This is the stub at the back of the evaporator onto which the laboratory pushes its 80 mm extraction hose. One per instrument, 200 a year.

It is fixed for good to a flat plate, whose rear face is the datum. The plate is 86 mm square, and its air slots reach out to a 76 mm circle on the stub's axis. The cabinet's rear panel lies from 10.8 to 12 mm behind the datum and has an 82 mm round opening on the same axis. The panel is put on over the stub, after it.

The hose needs about 30 mm of grip outside the panel, with a clamp round it. It is pushed on with up to 30 N. To keep the instrument within its depth, nothing may reach more than 100 mm behind the datum. The air carries solvent vapour, about 1000 L/min of it.

A hose stub that passes through a round opening can be a plain piece of tube. I saw it from 304 tube, 80 mm in diameter with a 1.5 mm wall, and passivate it after welding because solvent vapour runs through it.

The outside fits the 80 mm hose directly and leaves 1 mm all round in the panel's 82 mm opening, so the panel slides over it. The bore is 77 mm, just outside the 76 mm circle of the air slots. A wall over 2 mm would cover their ends.

It is 45 mm long. The first 12 mm are used up in reaching the outside of the panel, which leaves 33 mm for hose and clamp. That is well inside the 100 mm limit, and a longer stub would only add depth to the instrument. The clamp holds the hose, so the tube has no bead.

CAD program (FreeCAD, mm):

```python
"""Spigot."""

import FreeCAD as App
import Part
from FreeCAD import Vector

SPIGOT_D = 80
SPIGOT_L = 45


def cylinder(d, z0, z1):
    """Cylinder along z, from z0 to z1."""
    return Part.makeCylinder(d / 2, z1 - z0, Vector(0, 0, z0))


d = SPIGOT_D
wall_t = 1.5
length = SPIGOT_L

sleeve = cylinder(d, 0, length).cut(cylinder(d - 2 * wall_t, 0, length))

result = sleeve
Part.show(result)
```
